Outer half of a folding joint in a drone's arm; 6,000 a year. Datum: the joint face on the arm's axis, x outwards, y sideways, z up.

- Inner half: two lugs 16.2 mm apart in z, rounded at 6 mm about an upright 6 mm pin at x 0, y 14. It has a flat face at x 0 and a stop face through the pin's axis, 56° from the joint face.
- The arm opens straight and folds 112° towards +y. Both ends need firm stops.
- A hand-turned locking sleeve, bore 48.2 mm, outside 54 mm, covers the joint. Its end must bear at x 20, and it must not shake loose.
- Outer arm: carbon tube, 35 mm outside, 31 mm inside.
- A 9.5 mm cable passes through and bends with the fold.
- Load: 147 N upwards at x 414.
- Wet, gritty, folded daily.

Most of this piece is round, so it is turned from 6061-T6; tongue, knuckle and pin hole are then milled. Hard anodising gives the sleeve and lugs a wearing surface.

The tongue is 16 mm high, 0.2 mm less than the lugs' gap. The flat face at x 0 stops it open. A mitre through the pin's axis, 56° from that face, meets the other half's after 112°.

The sleeve runs onto a 48 mm pilot and bears on a 54 mm flange at x 20. A groove of 44.6 mm in the pilot takes a 2 mm O-ring, which the 48.2 mm bore squeezes by 10 %; its drag holds the sleeve.

The carbon tube is bonded 39 mm deep in a 35.1 mm socket, with cross holes for a bolt and two screws. The moment at the flange is 57 N m, and the socket's 41 mm outside keeps that at 18 MPa.

The cable's 18 mm bore opens into a slot beside the tongue.

The model, in CadQuery:

```python
"""Hinge tongue."""

from math import cos, radians, tan
import cadquery as cq

CLEAR = {2.5: 2.9, 3: 3.4, 4: 4.5, 5: 5.5}  # clearance holes
PIN_Y = 14
PIN_D = 6
KNUCKLE_R = 6
FOLD = 112
SOCKET_D, SOCKET_BORE, RELIEF_BORE, CABLE_BORE, NOSE_D = 41, 35.1, 31, 18, 45
TONGUE_END, TONGUE_SEAT, TONGUE_FLOOR, TONGUE_BOLT, COLLAR_X, COLLAR_D = 61, 22, 18, 56.5, 52, 44
PILOT_X, FLANGE_X, FLANGE_T = 12, 20, 4
TONGUE_W = 16
HINGE_FILLET = 6.5
BORE_LEAD_IN = 1.5
THREAD_D = 48
SLEEVE_D = 54
GROOVE_D = 44.6
GROOVE_X = 15.5
GROOVE_W = 2.7


def turned_x(points):
    """Revolves (x, radius) points about X."""
    return cq.Workplane("XY").polyline(points).close().revolve(360, (0, 0, 0), (1, 0, 0))


def knuckle_waste(side):
    """The joint face, the knuckle and the mitre that stops the fold; side is 1 on the fork and -1 on the tongue."""
    mitre, reach, r = tan(radians(FOLD / 2)), (THREAD_D if side > 0 else SLEEVE_D) / 2 + 2, KNUCKLE_R
    nose = (side * r * cos(radians(30)), PIN_Y - r / 2)
    root = (0, PIN_Y - 2 * r)
    bend = (-side * r * mitre, PIN_Y + r)
    return (
        cq.Workplane("XY")
        .moveTo(0, -reach)
        .lineTo(*root)
        .lineTo(*nose)
        .threePointArc((side * r, PIN_Y), (0, PIN_Y + r))
        .lineTo(*bend)
        .lineTo(-side * (reach - PIN_Y) * mitre, reach)
        .lineTo(side * 10, reach)
        .lineTo(side * 10, -reach)
        .close()
        .extrude(NOSE_D, both=True)
        .edges(cq.selectors.NearestToPointSelector((*root, 0)))
        .fillet(HINGE_FILLET)
        .edges(cq.selectors.NearestToPointSelector((*bend, 0)))
        .fillet(HINGE_FILLET)
    )


TONGUE_OUTSIDE = [(TONGUE_END, COLLAR_D / 2 - 0.5), (TONGUE_END - 0.5, COLLAR_D / 2), (COLLAR_X, COLLAR_D / 2), (COLLAR_X - 4, SOCKET_D / 2), (FLANGE_X + FLANGE_T, SOCKET_D / 2),
                  (FLANGE_X + FLANGE_T, SLEEVE_D / 2 - 1), (FLANGE_X + FLANGE_T - 1, SLEEVE_D / 2), (FLANGE_X, SLEEVE_D / 2), (FLANGE_X, THREAD_D / 2), (PILOT_X + 1.5, THREAD_D / 2), (PILOT_X, NOSE_D / 2), (-KNUCKLE_R - 0.5, NOSE_D / 2)]
TONGUE_INSIDE = [(TONGUE_END, SOCKET_BORE / 2 + 0.5), (TONGUE_END - 0.5, SOCKET_BORE / 2), (TONGUE_SEAT, SOCKET_BORE / 2), (TONGUE_SEAT, RELIEF_BORE / 2), (TONGUE_FLOOR, RELIEF_BORE / 2),
                 (TONGUE_FLOOR, CABLE_BORE / 2 + BORE_LEAD_IN), (TONGUE_FLOOR - BORE_LEAD_IN, CABLE_BORE / 2), (-KNUCKLE_R - 0.5, CABLE_BORE / 2)]
CHEEK_Y, CABLE_SLOT = -3, 9

body = turned_x(TONGUE_OUTSIDE + TONGUE_INSIDE[::-1])
groove = turned_x([(GROOVE_X, GROOVE_D / 2), (GROOVE_X + GROOVE_W, GROOVE_D / 2), (GROOVE_X + GROOVE_W, SLEEVE_D / 2), (GROOVE_X, SLEEVE_D / 2)])

# room for the fork's lugs
cheeks = (
    cq.Workplane("YZ", origin=(PILOT_X, 0, 0))
    .pushPoints([(CHEEK_Y + THREAD_D / 2, side * (TONGUE_W + THREAD_D) / 2) for side in (1, -1)])
    .rect(THREAD_D, THREAD_D)
    .extrude(-2 * PILOT_X)
)
# so that the bore leaves no knife edge beside the harness
cable_slot = (
    cq.Workplane("YZ", origin=(PILOT_X, 0, 0))
    .center(CHEEK_Y + CABLE_SLOT / 2, 0)
    .rect(CABLE_SLOT, THREAD_D)
    .extrude(-2 * PILOT_X)
)

pin_hole = cq.Workplane("XY").center(0, PIN_Y).circle(PIN_D / 2).extrude(NOSE_D, both=True)
bolt_hole = cq.Workplane("XY").center(TONGUE_BOLT, 0).circle(CLEAR[3] / 2).extrude(NOSE_D, both=True)
cross_hole = cq.Workplane("XZ").center(TONGUE_BOLT, 0).circle(3 / 2).extrude(NOSE_D, both=True)

result = (
    body.cut(groove)
    .cut(knuckle_waste(-1))
    .cut(cheeks.union(cable_slot))
    .cut(pin_hole)
    .cut(bolt_hole)
    .cut(cross_hole)
)
```
